One of these lies on each end of a stator core and keeps the coils, at 310 V, off the steel. At 10,000 motors a year that makes 20,000.

Measure from the core's end face and the axis. The core has a 59 bore and twelve parallel teeth 8 wide, the first at 0°. Slots run from 31.5 to 43.5 with 2.6 mouths. Four 2.5 mm holes lie on a 91 circle at 0° and every 90°. At one end of the core, pegs 2 across and 0.25 high stand on four teeth at radius 41.5. Slot liners, 0.25 thick, stand 3 proud.

A needle winds 0.93 mm wire tightly round each tooth, from radius 32.6 to 42.1; beside the bore there is one layer, topping out at 8.2. At the rear, a cover ring rests at height 9.5 inside radius 31.2, and four 4.3 wide keys enter from radius 44.8 at 15° and every 90°.

Twelve identical wire guides in one insulating piece are a moulding, in flame-retardant PA6-GF30 that stands the pull of the winding. It parts at the face on the core.

A 1.8 mm plate follows the teeth. On each tooth stands a half-round saddle about 8 wide, so the wire bends over a radius of nearly 4 mm and not over a steel corner. The saddle's centre is at 3.25, just above the liners' ends. Coring it from below keeps the wall near 1.8 and clears the core's pegs.

Inner cheeks 9.5 high stop the single layer there from slipping into the bore, and carry the cover ring. The outer rim is 11.5 high and broken over each slot, which lets the keys in.

Four pegs locate the part. They are 2.3 wide round the circle but only 1.5 along the radius, so they centre and clock it while the moulding may shrink a little more or less.

The model, in CadQuery:

```python
"""End insulator."""

import math
import cadquery as cq

SIDE_DRAFT = 1
STATOR_BORE = 59
SLOTS = 12
HALF_PITCH = 180 / SLOTS
TOOTH_W, SLOT_MOUTH = 8, 2.6
SLOT_TOP, SLOT_BOTTOM, SLOT_R = 31.5, 43.5, 1.5     # from the axis, along the slot's middle
PIN_PCD = 91
INSULATOR_D, INSULATOR_T, CHEEK_H = 94, 1.8, 9.5
RIM_D, RIM_T, RIM_H = 89, 1.6, 11.5
PEG_W, PEG_T, PEG_H, PEG_DRAFT = 2.3, 1.5, 3, 3
LINER_T = 0.25
LINER_PROUD = 3
SADDLE_Z = LINER_PROUD + LINER_T                    # centre of the half-round saddle that the wire bends over
TOOTH_ROOT = (SLOT_TOP - TOOTH_W / 2 * math.sin(math.radians(HALF_PITCH))) / math.cos(math.radians(HALF_PITCH))


def lean(height, angle):
    """How far a face with that draft leans over that height."""
    return height * math.tan(math.radians(angle))


def slot_half_width(depth):
    """Between parallel teeth, at that distance from the axis."""
    return lean(depth, HALF_PITCH) - TOOTH_W / 2 / math.cos(math.radians(HALF_PITCH))


def slot_corners():
    """One slot with its mouth, about +x."""
    half = [(STATOR_BORE / 2 - 2, SLOT_MOUTH / 2), (SLOT_TOP, SLOT_MOUTH / 2), (SLOT_TOP, slot_half_width(SLOT_TOP)),
            (SLOT_BOTTOM, slot_half_width(SLOT_BOTTOM))]
    return [(x, -y) for x, y in half] + half[::-1]


def saddle_pocket():
    """Cores a saddle from below, to keep its wall even; it also clears the last sheet's pegs."""
    width = TOOTH_W - 2 * INSULATOR_T
    length = RIM_D / 2 - TOOTH_ROOT - 1.5
    profile = (
        cq.Sketch()
        .push([(TOOTH_ROOT + 0.5 + length / 2, 0)])
        .rect(length, width)
        .reset()
        .vertices()
        .fillet(0.45 * width)
    )
    return (
        cq.Workplane("XY")
        .placeSketch(profile)
        .extrude(SADDLE_Z + width / 2, taper=SIDE_DRAFT)
        .faces(">Z")
        .edges()
        .fillet(0.4 * width)
    )


def make_end_insulator():
    """Lies on the core at z = 0: a saddle on each tooth between an inner cheek and a notched rim."""
    bore, rim = STATOR_BORE / 2 + 0.3, RIM_D / 2
    slot = (
        cq.Workplane("XY")
        .polyline(slot_corners())
        .close()
        .extrude(INSULATOR_T)
        .edges("|Z and >X")
        .fillet(SLOT_R)
    )
    insulator = cq.Workplane("XY").circle(INSULATOR_D / 2).circle(bore).extrude(INSULATOR_T)
    for i in range(SLOTS):
        insulator = insulator.cut(slot.rotate((0, 0, 0), (0, 0, 1), HALF_PITCH + i * 360 / SLOTS))

    # cheek, between two slot mouths
    sin, cos = math.sin(math.radians(HALF_PITCH)), math.cos(math.radians(HALF_PITCH))
    mouth = SLOT_MOUTH / 2
    inner = math.sqrt(bore**2 - mouth**2)
    x1, y1 = inner * cos + mouth * sin, inner * sin - mouth * cos
    x2, y2 = SLOT_TOP * cos + mouth * sin, SLOT_TOP * sin - mouth * cos
    x3 = TOOTH_ROOT - 0.1
    y3 = (SLOT_TOP - x3 * cos) / sin
    cheek = (
        cq.Workplane("XY", origin=(0, 0, INSULATOR_T))
        .moveTo(x1, -y1)
        .lineTo(x2, -y2)
        .lineTo(x3, -y3)
        .lineTo(x3, y3)
        .lineTo(x2, y2)
        .lineTo(x1, y1)
        .threePointArc((bore, 0), (x1, -y1))
        .close()
        .extrude(CHEEK_H - INSULATOR_T, taper=SIDE_DRAFT)
    )

    # merlon, drawn on -x, away from the circles' seams, and turned to +x
    merlon_profile = (
        cq.Sketch()
        .circle(rim + RIM_T)
        .circle(rim, mode="s")
        .push([(-rim, 0)])
        .rect(8, 19, mode="i")
        .reset()
    )
    merlon = (
        cq.Workplane("XY", origin=(0, 0, INSULATOR_T))
        .placeSketch(merlon_profile)
        .extrude(RIM_H - INSULATOR_T, taper=SIDE_DRAFT)
        .rotate((0, 0, 0), (0, 0, 1), 180)
    )

    crown = TOOTH_W / 2 - lean(SADDLE_Z - INSULATOR_T, SIDE_DRAFT)
    tooth = (
        cq.Workplane("YZ", origin=(TOOTH_ROOT - 0.4, 0, 0))
        .moveTo(crown, SADDLE_Z)
        .lineTo(TOOTH_W / 2, INSULATOR_T)
        .lineTo(-TOOTH_W / 2, INSULATOR_T)
        .lineTo(-crown, SADDLE_Z)
        .threePointArc((0, SADDLE_Z + crown), (crown, SADDLE_Z))
        .close()
        .extrude(rim + 0.8 - TOOTH_ROOT)
        .union(cheek)
        .union(merlon)
    )

    pocket = saddle_pocket()
    for i in range(SLOTS):
        angle = i * 360 / SLOTS
        insulator = insulator.union(tooth.rotate((0, 0, 0), (0, 0, 1), angle))
        insulator = insulator.cut(pocket.rotate((0, 0, 0), (0, 0, 1), angle))

    narrowing = 2 * lean(PEG_H, PEG_DRAFT)
    peg = (
        cq.Workplane("XY", origin=(PIN_PCD / 2, 0, 0))
        .slot2D(PEG_W, PEG_T, 90)
        .workplane(offset=-PEG_H)
        .slot2D(PEG_W - narrowing, PEG_T - narrowing, 90)
        .loft(ruled=True)
    )
    for i in range(4):
        insulator = insulator.union(peg.rotate((0, 0, 0), (0, 0, 1), i * 90))
    return insulator


result = make_end_insulator()
```
